This part carries the steel measuring tape of a small linear slide past a fixed optical reading head.

Datum: the front dowel, on the carriage's flat mounting face. x runs rearward along the stroke, y up, z out from the face.

- Carriage: 2 mm dowels standing 2.5 mm proud at (0, 0) and (30, 0); M2.5 threads at (7, -3.5) and (23, -3.5)
- Tape: self-adhesive, 13 mm wide, 0.2 mm thick, lower edge at y = 4.5 and parallel to the dowel line
- Reading head: face at z = 3.1, lower edge at y = 2; it needs a 0.6 mm gap to the tape
- The head reads from x = 5.5 to 31.5 over the 12 mm stroke
- Room: y from -11 to 18.5
- Dry, indoor air; no load but its own inertia
- 200 a year

The head's face at 3.1 mm and its 0.6 mm gap put the tape's outer face at 2.5 mm. A flat plate 2.5 mm thick does this, with a 0.2 mm step milled where the tape lies, so the tape ends flush with the plate.

The step's edge at y = 4.5 is the tape's straight-edge. It is cut in the same set-up as the dowel holes, so the tape's direction follows from the dowels and needs no adjustment. The holes have 0.03 mm of play and a lead-in at the back.

The plate is 38 mm long, which covers the 26 mm that the head reads with at least 2.5 mm over at each end. It is 25 mm high, so the tape has metal behind its full width. The screws sit low, and their 4.5 mm heads end at y = -1.25, clear of the reading head.

Milled 6061 keeps the moving mass low. It is tumbled and anodised.

CAD program (build123d, mm):

```python
"""Scale holder.

The brief's datum, the front dowel on the mounting face, lies at (43, 62.5, 0) here; the axes run the same way.
"""

from build123d import *

CLEAR = {2: 2.4, 2.5: 2.9, 3: 3.4, 4: 4.5}
PIN_D = 2
SLIP = 0.03
LEAD_IN = 0.3
HEIGHT = 87
ROOF = 4.5
HEAD_H = 18
HEAD_Z = HEIGHT - ROOF - HEAD_H / 2
SCALE_W = 13
SCALE_T = 0.2
HOLDER_Y0, HOLDER_Y1, HOLDER_Z0, HOLDER_Z1, HOLDER_T = 39, 77, 55.5, 80.5, 2.5
HOLDER_SCREWS = [(y, 59) for y in (50, 66)]
HOLDER_PINS = [(y, 62.5) for y in (43, 73)]
DOWN = (Align.CENTER, Align.CENTER, Align.MAX)
Z = Vector(0, 0, 1)


def facing(point, way):
    """A place whose +z points that way."""
    return Plane(point, z_dir=way).location


def on_top(z, points, way=Z):
    return [facing((x, y, z), way) for x, y in points]


def recess(d, depth):
    """A bore with a lead-in."""
    Hole(d / 2, depth)
    Cone(d / 2, d / 2 + LEAD_IN, LEAD_IN, align=DOWN, mode=Mode.SUBTRACT)


with BuildPart() as holder:
    with Locations((HOLDER_Y0, HOLDER_Z0)):
        Box(HOLDER_Y1 - HOLDER_Y0, HOLDER_Z1 - HOLDER_Z0, HOLDER_T, align=Align.MIN)
    with Locations((HOLDER_Y0, HEAD_Z - SCALE_W / 2, HOLDER_T - SCALE_T)):  # the tape lies against this step
        Box(HOLDER_Y1 - HOLDER_Y0, HOLDER_Z1 - HOLDER_Z0, SCALE_T, align=Align.MIN, mode=Mode.SUBTRACT)
    with Locations(*HOLDER_SCREWS):
        Hole(CLEAR[2.5] / 2)
    with Locations(*on_top(0, HOLDER_PINS, -Z)):
        recess(PIN_D + SLIP, HOLDER_T)

result = holder.part
```
